- Supports a wheelchair's seat pan where an M6 bolt holds it to a hollow frame tube.
- The tube is 25 mm square with 2 mm walls. Its upper wall has a 10.5 mm hole, and its lower wall a 6.6 mm hole for the bolt.
- Datum: the tube's top face. The pan's underside must sit 1.6 mm above it, level with the pan's other supports.
- The bolt's pull must not squeeze the tube.
- Load: the whole rider, 1,335 N, may rest on one support.
- Damp, not sealed. 600 a year.

If the bolt simply clamped the tube, it would draw the two walls together and never stay tight. A sleeve that passes through the upper wall and stands on the lower one takes the clamping force instead.

Its length follows from the stack: 23 mm from the lower wall's inner face to the top, plus 1.6 mm, makes 24.6 mm. The outside is 10 mm, to drop through the 10.5 mm hole. A 1.5 mm wall leaves a 7 mm bore round the bolt. That ring has 40 mm² of steel, so the rider's weight adds 33 MPa.

The bolt itself loads the sleeve more than the rider does. At the usual 10 N m an M6 bolt pulls with about 8.3 kN, or 208 MPa in the ring; with the rider that makes 241 MPa, and S235 yields at 235. So the bolt is tightened to 6 N m and no more: it then pulls with about 5 kN, and the sum is 158 MPa.

It is ordinary S235 round tube, sawn to length, deburred by tumbling and zinc plated in a barrel.

CAD program (build123d, mm):

```python
"""Pan spacer. Stands on the front tube's lower wall and carries the pan, so that the bolt doesn't crush the tube.
z = 0 is its foot on that wall, 23 below the tube's top face"""

from build123d import *

SEAT_TUBE = (25, 2)
NUT_FLANGE = 1.6
PAN_SPACER = (10, 1.5)
PAN_SPACER_LENGTH = SEAT_TUBE[0] - SEAT_TUBE[1] + NUT_FLANGE


def outline(corners, radii=0):
    """A polygon with one corner radius, or one for each corner."""
    radii = radii if isinstance(radii, (list, tuple)) else [radii] * len(corners)
    with BuildSketch() as shape:
        turning = sum(a[0] * b[1] - a[1] * b[0] for a, b in zip(corners, corners[1:] + corners[:1]))
        Polygon(*(corners if turning > 0 else corners[::-1]), align=None)
        for corner, radius in zip(corners, radii):
            if radius:
                fillet(shape.vertices().sort_by_distance((*corner, 0))[0], radius)
    return shape.sketch


def turned(profile, radii=0):
    """A solid of revolution about z from its (r, z) corners."""
    with BuildPart() as part:
        revolve(Plane.XZ * outline(profile, radii), Axis.Z)
    return part.part


def ring(inner, outer, start, end):
    return turned([(inner / 2, start), (outer / 2, start), (outer / 2, end), (inner / 2, end)])


d, wall = PAN_SPACER

result = ring(d - 2 * wall, d, 0, PAN_SPACER_LENGTH)
```
